A drone's arm, a 40 mm tube, lies in a half-round cradle and is locked there by a screwed sleeve. The cradle carries the thread on its own side only; this part continues it over the open side of the tube. Measure x along the tube's axis from the cradle's root, and y toward the open side.
- Cradle: edges at y 4.5; outside 46 mm; right-hand thread, 49.2 over the crests, pitch 5, crests that, carried on round the open side, cross y at x 14.5, 19.5 and so on.
- Sleeve: bore 46.5, grooves 49.7 across and 1.7 wide at their floor. Its cone works from x 42 outward, which must stay free.
- Tube: starts at x -10, wall 1.5, with 4.5 mm holes on the y side at x 7 and 27. They run on through a metal spigot, 36.8 outside and about 31 inside.
- The sleeve is tightened by hand with 3 N m, up to 500 N along the tube.
- Outdoors, with dust and spray chemicals.
- 12,000 a year.

The thread must line up with the cradle's, or the sleeve will jam between them. So position along and round the tube matters more than strength. Two pegs moulded on the inside drop through the tube's holes into the spigot and set both. Glue in the 0.1 mm gap round the tube holds the shell on when the sleeve is off. If they alone took the 500 N, two pegs of 4.3 mm would see about 17 MPa in shear.

PA6-GF30 is stiff enough for a wall of 2.9 mm, between the 40.2 bore and the 46 outside. The shell runs from x -9.7 to 36 and ends 6 mm short of the cone. Its edges stop at y 4.8, which leaves 0.3 mm to the cradle.

That makes it less than a half round, so its six crests, each under half a turn, come out of a plain two-part injection mould that opens along the pegs. No slides or unscrewing core are needed. Square to the tube, the two end faces would stand 18 mm high without draft, and would drag in the mould. So both lean in by 0.5° toward the crown, which takes 0.16 mm off each end there.

CAD program (build123d, mm):

```python
"""Thread shell."""

from math import radians, tan
from build123d import *

ARM_D = 40
TUBE_START = -10
BARREL_D = 46
TROUGH_D = 40.2
PITCH, CREST_D, CREST_W, FLANK = 5, 49.2, 1.2, 30
THREAD_PHASE = 14.5  # x where a crest crosses the open side, +y
SHELL_TURNS = range(-2, 4)
SHELL_START, SHELL_END, SHELL_EDGE = TUBE_START + 0.3, 36, 4.8
DRAFT = 0.5  # of the end faces
PEGS = (7, 27)
PEG_D = 4.3
PEG_TIP = 16


def slope(angle):
    return tan(radians(angle))


def turned(profile, on=Plane.XY):
    """A profile of (radius, height) revolved about the plane's normal."""
    with BuildPart() as body:
        with BuildSketch(Plane(on.origin, on.x_dir, -on.y_dir)):
            Polygon(*profile, align=None)
        revolve(axis=Axis(on.origin, on.z_dir))
    return body.solid()


def post(d, z0, z1, draft=0, at=(0, 0), on=Plane.XY):
    """A round post or hole of diameter d at z0, narrowing to z1 by the draft."""
    centred = Plane(on.from_local_coords((*at, 0)), on.x_dir, on.z_dir)
    return turned([(0, z0), (d / 2, z0), (d / 2 - abs(z1 - z0) * slope(draft), z1), (0, z1)], centred)


def thread_turn(tip_r, tip_w, root_r, start, degrees, crest_at, pitch=PITCH, relief=0):
    """Part of a turn of a right-hand trapezoidal thread about z; at 0 degrees its middle lies at crest_at."""
    root_w = tip_w + 2 * abs(tip_r - root_r) * slope(FLANK)
    section = Face(Wire.make_polygon([(root_r, 0, -root_w / 2), (tip_r + relief, 0, -tip_w / 2), (tip_r, 0, tip_w / 2), (root_r, 0, root_w / 2)]))
    helix = Edge.make_helix(pitch, pitch * degrees / 360, tip_r)
    return Pos(0, 0, crest_at + pitch * start / 360) * Rot(0, 0, start) * Solid.sweep(section, helix, is_frenet=True)


ALONG_Y = Plane((0, 0, 0), (0, 0, 1), (0, 1, 0))  # sketches in z and x

with BuildPart() as shell:
    add(post(BARREL_D, TUBE_START, SHELL_END + 1, on=Plane.YZ))
    for face, way in ((SHELL_START, -1), (SHELL_END, 1)):  # the ends lean in from the shell's edges toward its crown
        split(bisect_by=Plane((face, SHELL_EDGE, 0), z_dir=(way, slope(DRAFT), 0)), keep=Keep.BOTTOM)
    for turn in SHELL_TURNS:
        add(Plane.YZ * thread_turn(CREST_D / 2, CREST_W, BARREL_D / 2 - 0.4, -85, 170, THREAD_PHASE + turn * PITCH))
    split(bisect_by=ALONG_Y.offset(SHELL_EDGE), keep=Keep.TOP)
    add(post(TROUGH_D, TUBE_START, SHELL_END + 1, on=Plane.YZ), mode=Mode.SUBTRACT)
    for x in PEGS:  # they pin the tube to the spigot, and set the thread in step with the cradle's
        add(post(PEG_D, ARM_D / 2 + 1, PEG_TIP, 1, (0, x), ALONG_Y))

result = shell.part
```
